This crank moves a heavy robot's forearm through a rod. Measure from the shoulder axis and the rod's middle plane.

- Reducer: output face 222 mm to the near side; pilot 120 mm, fifteen M16 on a 264 mm circle, 12 mm pin; 9 kNm, 22.5 kNm at peaks. Its 10 mm grease way comes out on the same circle, 39 mm from the axis on the side away from the rod and 126 mm below the crank's line, and goes on through the hub to a plug.
- Ball bearing, 300 × 340 × 20, directly inside that face. It carries the lower arm's leg, which reaches in to 180 mm and is open 326 mm across.
- Rod: eye 76 mm wide and 150 mm across, 550 mm out. Its 80 mm pin has 160 mm flanges seated 70 mm either side, each held by ten M8 on a 138 mm circle. The rod swings from 20° to 161° above the crank's line and loads it with 50 kN held, 100 kN at peaks.
- Counterweight: 255 kg, held by four M16 and two 12 mm dowels against a face 70 mm to the far side, from 648 mm outward.
- Two 50 mm buffers, 41 mm either side of the plane, press from below 840 mm out, 69 kN each.

Cables fill the first 80 mm beside the plane at the shoulder. We need 200 a year.

The hub lies well to one side of the rod, so the rod bends the crank sideways as well as in its plane. At full reach 46 kN acts along the crank, 135 mm off the shank's middle: 6.2 kNm. I make the shank solid, 74 mm thick and about 220 mm high near the hub, which gives 31 MPa from that moment. It leaves the hub on a 12 mm radius.

The shape joins an offset hub, a fork and a tail, so I cast it in ductile iron and machine it from both sides. The fork's slot is 82 mm wide, 3 mm clear of the eye on each side. Its floor follows the rod's swing, and the ears run out into it on ramps, without a notch. A keel 106 mm below the centre line ties both ears to the tail, which carries the counterweight's pad and meets the buffers on a sloping flat. The hub is hollowed from inside where the reducer's screws do not need the metal.

The model, in FreeCAD:

```python
"""Crank."""

import math
import FreeCAD as App
import Part
from FreeCAD import Vector

CRANK_L = 550  # from the shoulder axis to the rod's pin
STOCK = 4  # machining allowance on castings
LEAD_IN = 1  # chamfer at the mouth of a seat
TIGHT = 0.03
PITCHES = {3: 0.5, 4: 0.7, 5: 0.8, 6: 1, 8: 1.25, 10: 1.5, 12: 1.75, 16: 2, 24: 3}  # ISO 261 coarse
PLUG_D, PLUG_PITCH, TAPER_PLUG_L, WAY_D = 16, 1.5, 10, 10  # DIN 906 taper plug at the grease outlet; the way to it


def spaced(count, first=0):
    """Angles at even steps round a circle."""
    return [first + 360 * k / count for k in range(count)]


# cycloidal reducer RV-900N class, 9000 Nm, ratio 248
PILOT_D = 120
OUT_PCD, OUT_SCREW = 264, 16
OUT_SPREAD = (-24, -12, 0, 12, 24)  # about each of the carrier's three posts
OUTLET = 253  # the angle of the grease way through the carrier, on its screws' circle
PILOT_H = 6
DOWEL_D = 12
DOWEL_L = 24

CRANK_BEARING_BORE, CRANK_BEARING_WIDTH = 300, 20  # slim ball bearing 300 x 340 x 20, 2RS, sealed and greased for life
ROD_SEAL_BORE = 80  # rotary shaft seal 80 x 110 x 10, type A, nbr
OUTPUT_Y = 222  # the reducer's output face, from the middle plane
FORK_Y, SLOT_Y, FORK_R = 70, 41, 82  # the ears' outer and inner faces, from the middle plane, and their radius
CRANK_Y, CRANK_HUB_R, SHANK_R, KEEL = (-172, -98), 160, 125, 106  # the shank is solid, and a keel under the rod's eye ties both ears to the tail
SHANK_ROOT_R = 12  # the rod bends the shank both ways where it leaves the hub
SHANK_WAIST = (360, -484, -400)  # x, z, radius: a hollow in its underside keeps the wall even where the slot begins
ROD_SWING, ROD_WAY_R, ROD_WAY_END = (20, 161), 81, (440, 44)  # the fork's slot follows the rod from one end of its swing to the other
FAR_RAMP, NEAR_RAMP = (0.4, (536, 186, 66)), [(560, 86), (890, 14), (890, 200), (560, 200)]  # where it leaves the floor, and an arc at its top; x, z
CRANK_TAIL = [(380, -80), (490, -KEEL, 200), (722, -KEEL, 40), (878, 16, 12), (806, 112, 30), (CRANK_L, FORK_R - 2), (380, 90)]  # x, z
WEIGHT_SCREWS, WEIGHT_DOWELS = [(675, -50), (722, -72), (675, 20), (778, -28)], [(720, -20), (780, 85)]
TRUNNION_PCD, TRUNNION_SCREW, TRUNNION_ANGLES = 138, 8, spaced(10, 18)

UP = Vector(0, 0, 1)
NEAR = Vector(0, -1, 0)
FAR = Vector(0, 1, 0)
REAR = Vector(1, 0, 0)


def spot(x, y, z, way):
    """A place whose z points that way."""
    return App.Placement(Vector(x, y, z), App.Rotation(UP, way))


def shift(at, x, y, z=0):
    return at * App.Placement(Vector(x, y, z), App.Rotation())


def flip(at):
    return at * App.Placement(Vector(0, 0, 0), App.Rotation(REAR, 180))


def polar(r, angle):
    return r * math.cos(math.radians(angle)), r * math.sin(math.radians(angle))


def circle(at, pcd, angles):
    """Places on a pitch circle."""
    return [shift(at, *polar(pcd / 2, a)) for a in angles]


def grid(at, points):
    return [shift(at, u, v) for u, v in points]


def outline(points, up=UP):
    """A face from corners (u, v) or (u, v, radius), with u along x and v along up."""
    spots = [REAR * p[0] + up * p[1] for p in points]
    bends = []
    for k, p in enumerate(points):
        here, before, after = spots[k], spots[k - 1], spots[(k + 1) % len(spots)]
        r = p[2] if len(p) > 2 else 0
        if r:
            a, b = (before - here).normalize(), (after - here).normalize()
            half = a.getAngle(b) / 2
            reach = r / math.tan(half)
            middle = (a + b).normalize() * (r / math.sin(half) - r)
            bends.append([here + a * reach, here + middle, here + b * reach])
        else:
            bends.append([here])
    edges = []
    for bend, following in zip(bends, bends[1:] + bends[:1]):
        if len(bend) == 3:
            edges.append(Part.Arc(*bend).toShape())
        if (following[0] - bend[-1]).Length > 1e-6:
            edges.append(Part.LineSegment(bend[-1], following[0]).toShape())
    return Part.Face(Part.Wire(edges))


def rim(arc, angle):
    """A point on an arc (x, z, radius)."""
    u, v = polar(arc[2], angle)
    return Vector(arc[0] + u, 0, arc[1] + v)


def belt(arcs):
    """A face from arcs (x, z, radius), anticlockwise, and the tangents between them. A hollow arc has a negative radius."""
    pairs = list(zip(arcs, arcs[1:] + arcs[:1]))
    runs = [math.degrees(math.atan2(b[1] - a[1], b[0] - a[0]) - math.asin((b[2] - a[2]) / math.dist(a[:2], b[:2]))) for a, b in pairs]
    edges = []
    for k, (a, b) in enumerate(pairs):
        turn = (runs[k] - runs[k - 1]) % 360 - (360 if a[2] < 0 else 0)
        bend = [rim(a, runs[k] - share * turn - 90) for share in (1, 0.5, 0)]
        edges.append(Part.Arc(*bend).toShape())
        edges.append(Part.LineSegment(bend[-1], rim(b, runs[k] - 90)).toShape())
    return Part.Face(Part.Wire(edges))


def prism(face, lo, hi, way=FAR, edge=0):
    """A face drawn out from lo to hi along an axis, with its rims rounded."""
    solid = face.translated(way * lo).extrude(way * (hi - lo))
    if edge:
        rims = [e for e in solid.Edges if abs((e.Vertexes[0].Point - e.Vertexes[-1].Point).dot(way)) < 1e-6]
        solid = solid.makeFillet(edge, rims)
    return solid


def spin(at, points):
    """Revolves corners (r, z) or (r, z, radius) about the z of a place."""
    return outline(points).revolve(Vector(0, 0, 0), UP, 360).transformed(at.toMatrix())


def boss(at, r, z0, z1):
    return Part.makeCylinder(r, z1 - z0, Vector(0, 0, z0)).transformed(at.toMatrix())


# Machined features. Each place is its mouth, with z out of the metal.

def faced(at, d):
    """A flat round face."""
    return boss(at, d / 2, 0, STOCK + 1)


def spigot(at, d, height, across):
    r = d / 2
    return spin(at, [(r, -height), (across / 2, -height), (across / 2, 0.5), (r - LEAD_IN - 0.5, 0.5), (r, -LEAD_IN)])


def seat(at, d, depth):
    """An H7 bore with a lead-in, fine-bored."""
    r = d / 2
    return spin(at, [(0, -depth), (r, -depth), (r, -LEAD_IN), (r + LEAD_IN, 0), (0, 0)])


def drilled(places, d, depth, drill_d, drill_depth):
    """Holes with the deeper drill before a tap or a reamer."""
    section = [(0, -drill_depth), (drill_d / 2, -drill_depth), (drill_d / 2, -depth), (d / 2, -depth), (d / 2, 0), (0, 0)]
    return [spin(at, section) for at in places]


def reamed(places, d, depth):
    return drilled(places, d, depth, d - 0.3, depth + 2)


def tapped(places, d, depth, pitch=0):
    pitch = pitch or PITCHES[d]
    return drilled(places, d, depth, round(d - pitch + 0.01, 1), depth + 3 * pitch)


def grease_way(at, d, length):
    """It ends in the drill's point."""
    r = d / 2
    point = -length - 0.6 * (r - 0.5)
    return spin(at, [(0, point), (0.5, point), (r, -length), (r, 0), (0, 0)])


NEAR_OUTPUT = spot(0, -OUTPUT_Y, 0, NEAR)
CRANK_OUTLET = flip(shift(circle(NEAR_OUTPUT, OUT_PCD, [OUTLET])[0], 0, 0, -OUTPUT_Y - CRANK_Y[1]))
WEIGHT_PAD = spot(0, FORK_Y, 0, NEAR)  # its x and y are the crank's x and z
ROD_PIN = spot(CRANK_L, 0, 0, FAR)


def rod_way(share, angle):
    """An arc on the floor of the fork's slot, a share of the way from the rod's eye to one end."""
    u, v = polar(share * ROD_WAY_END[0], angle)
    return CRANK_L + u, v, ROD_WAY_R + share * (ROD_WAY_END[1] - ROD_WAY_R)


def crank_casting():
    fork, neck, face = FORK_Y + STOCK, CRANK_BEARING_BORE / 2 + STOCK, -OUTPUT_Y - CRANK_Y[0]
    hub_end = -OUTPUT_Y - CRANK_Y[1] + 10
    shank = prism(belt([(0, 0, SHANK_R), SHANK_WAIST, (CRANK_L, 0, FORK_R)]), -200, 100)

    toe, top = neck + SHANK_ROOT_R + 1, face + SHANK_ROOT_R + 1
    root = spin(NEAR_OUTPUT, [(0, top), (neck, top), (neck, face, SHANK_ROOT_R), (toe, face), (toe, face - 10), (0, face - 10)])
    root = root.common(shank)

    plan = [(-200, CRANK_Y[0]), (228, CRANK_Y[0], 80), (340, STOCK - FORK_Y, 60), (900, STOCK - FORK_Y),
            (900, FORK_Y - STOCK), (380, FORK_Y - STOCK, 60), (200, CRANK_Y[1], 80), (-200, CRANK_Y[1])]
    crank = shank.fuse(prism(outline(CRANK_TAIL), -200, 100)).removeSplitter()
    crank = crank.common(prism(outline(plan, FAR), -200, 200, UP))

    hub = spin(NEAR_OUTPUT, [(0, STOCK), (neck, STOCK), (neck, face - 2), (CRANK_HUB_R, face - 8), (CRANK_HUB_R, hub_end, 8), (0, hub_end)])
    pad = prism(outline(CRANK_TAIL), SLOT_Y + 2, fork)  # the counterweight's pad
    pad = pad.common(Part.makeBox(400, 100, 400, Vector(CRANK_L + FORK_R + 8, 0, -200)))
    for lump in (hub, root, boss(ROD_PIN, FORK_R - 1, -fork, fork), boss(CRANK_OUTLET, 16, -14, 0), pad):
        crank = crank.fuse(lump).removeSplitter()

    hollows = [
        prism(belt([rod_way(0, 0)] + [rod_way(1, angle) for angle in ROD_SWING]), -SLOT_Y, SLOT_Y, FAR, 6),
        prism(belt([rod_way(1, ROD_SWING[1]), rod_way(FAR_RAMP[0], ROD_SWING[1]), FAR_RAMP[1]]), 0, 100),
        prism(outline(NEAR_RAMP), -100, SLOT_Y - 6),
        boss(ROD_PIN, ROD_SEAL_BORE / 2 - STOCK, -100, 100),
        spin(NEAR_OUTPUT, [(0, -130), (100, -130), (88, -46, 20), (0, -46)]),
        spin(NEAR_OUTPUT, [(0, -20), (52, -20, 6), (PILOT_D / 2 - STOCK, 10), (0, 10)]),
    ]
    for hollow in hollows:
        crank = crank.cut(hollow)
    return crank.removeSplitter()


def crank_cuts():
    cuts = [
        faced(NEAR_OUTPUT, CRANK_BEARING_BORE + 12),  # hub face
        spigot(NEAR_OUTPUT, CRANK_BEARING_BORE + TIGHT, CRANK_BEARING_WIDTH, CRANK_BEARING_BORE + 14),  # bearing journal
        seat(NEAR_OUTPUT, PILOT_D, PILOT_H + 1),  # carrier pilot
    ]
    # carrier dowel
    cuts += reamed(circle(NEAR_OUTPUT, OUT_PCD, [0]), DOWEL_D, DOWEL_L / 2)
    # carrier screws
    cuts += tapped(circle(NEAR_OUTPUT, OUT_PCD, [post + a for post in spaced(3, 60) for a in OUT_SPREAD]), OUT_SCREW, 28)
    # a taper plug's thread, and the way from it to a carrier's grease hole
    cuts += tapped([CRANK_OUTLET], PLUG_D, TAPER_PLUG_L + 3, PLUG_PITCH)
    cuts.append(grease_way(CRANK_OUTLET, WAY_D, OUTPUT_Y + CRANK_Y[1] + 2))
    # both ears of the fork
    for side in (NEAR, FAR):
        at = spot(CRANK_L, side.y * FORK_Y, 0, side)
        cuts.append(faced(at, 2 * FORK_R + 2))
        cuts.append(seat(at, ROD_SEAL_BORE, FORK_Y - SLOT_Y + 2))  # trunnion bore
        cuts += tapped(circle(at, TRUNNION_PCD, TRUNNION_ANGLES), TRUNNION_SCREW, 2 * TRUNNION_SCREW)
    # counterweight's pad, screws and dowels
    cuts.append(Part.makeBox(244, STOCK + 1, 224, Vector(760 - 244 / 2, FORK_Y, 3 - 224 / 2)))
    cuts += tapped([flip(at) for at in grid(WEIGHT_PAD, WEIGHT_SCREWS)], 16, 34)
    cuts += reamed([flip(at) for at in grid(WEIGHT_PAD, WEIGHT_DOWELS)], DOWEL_D, DOWEL_L / 2)
    return cuts


def make_crank():
    return crank_casting().cut(crank_cuts()).removeSplitter()


result = make_crank()
Part.show(result)
```
